- The still half of the hinge that carries a bench mill's clear hood, about 0.6 kg. The hood is opened many times a day and swings through some 186°.
- Datum: hinge axis at the housing's centreline; x to the right, y to the rear, z up; mm.
- It sits on the housing's flat top, at z -3.15. M4 screws go down through that top at x -90, 0 and 90, y 14.
- The hinge rod is 3 mm across and turns with the hood.
- The hood's own leaf has knuckles of 3.15 radius at x -115 to -88, -31 to 26 and 83 to 110. This part must hold the rod in the spaces between them.
- A cam turns beside the hinge from x 110 on.
- Wiped with detergent or 70% ethanol, and in plain sight.
- Yearly number: 400.

The leaf is 1.5 mm DC01 steel, laser cut, curled at the edge and powder coated. This steel is soft enough to curl to an inside radius of 1.65 mm, about its own thickness, so the knuckles need no separate tube.

The bore is 3.3 mm, which gives the 3 mm rod 0.15 mm all round. The curl runs through 290° and ends 1.65 - 3.15 × cos 70° = 0.6 mm above the flat, so the rod can't leave it.

Two knuckles, each 56.4 mm long, fill the spaces between the hood's, with 0.3 mm free at each end. Elsewhere the flat starts 3.65 mm behind the axis, 0.5 mm clear of the turning knuckles. At the right it stops at x 109.4, short of the cam.

Three 4.5 mm holes take the M4 screws. The flat reaches 22 mm behind the axis, which leaves 8 mm of sheet behind the hole centres.

The part in OpenSCAD (millimetres):

```openscad
// Fixed leaf.

$fn = 96;

CLEAR_4 = 4.5;  // screw holes
SHEET = 1.5;
FRAME_T = 4;
FLANGE_HOLE = 13;
KNUCKLE_R = 1.65;
CURL = 290;
KNUCKLE_PLAY = 0.3;
LEAF_W = 22;
KNUCKLE_OUT = KNUCKLE_R + SHEET;
HINGE_Y = 3;
KNUCKLE_X = [-115, -88, -31, 26, 83, 110];
HINGE_SCREW_X = [-90, 0, 90];
LEAF_GAP = 0.5;  // between the knuckles and the edge of the plate
eps = 0.01;

function arc(r, from, to) =
    [for (i = [0:$fn]) let (a = from + (to - from) * i / $fn) r * [cos(a), sin(a)]];

// Extrudes a section in y and z along x.
module along_x(left, right) {
    translate([left, 0, 0])
        rotate([90, 0, 90])
            linear_extrude(right - left)
                children();
}

module plate_section() {
    polygon([
        [KNUCKLE_OUT + LEAF_GAP, -KNUCKLE_OUT],
        [LEAF_W, -KNUCKLE_OUT],
        [LEAF_W, -KNUCKLE_R],
        [KNUCKLE_OUT + LEAF_GAP, -KNUCKLE_R]
    ]);
}

// The sheet runs in to the rod and curls around it.
module knuckle_section() {
    polygon(concat(
        [[LEAF_W, -KNUCKLE_OUT]],
        arc(KNUCKLE_OUT, -90, -90 - CURL),
        arc(KNUCKLE_R, -90 - CURL, -90),
        [[LEAF_W, -KNUCKLE_R]]
    ));
}

// A leaf that runs from the rod toward +y, curled on every second length.
module leaf() {
    along_x(KNUCKLE_X[0], KNUCKLE_X[len(KNUCKLE_X) - 1] - 2 * KNUCKLE_PLAY)
        plate_section();
    for (i = [1:2:len(KNUCKLE_X) - 2])
        along_x(KNUCKLE_X[i] + KNUCKLE_PLAY, KNUCKLE_X[i + 1] - KNUCKLE_PLAY)
            knuckle_section();
}

difference() {
    leaf();
    for (x = HINGE_SCREW_X)
        translate([x, FRAME_T + FLANGE_HOLE - HINGE_Y, -KNUCKLE_OUT - eps])
            cylinder(d = CLEAR_4, h = SHEET + 2 * eps);
}
```
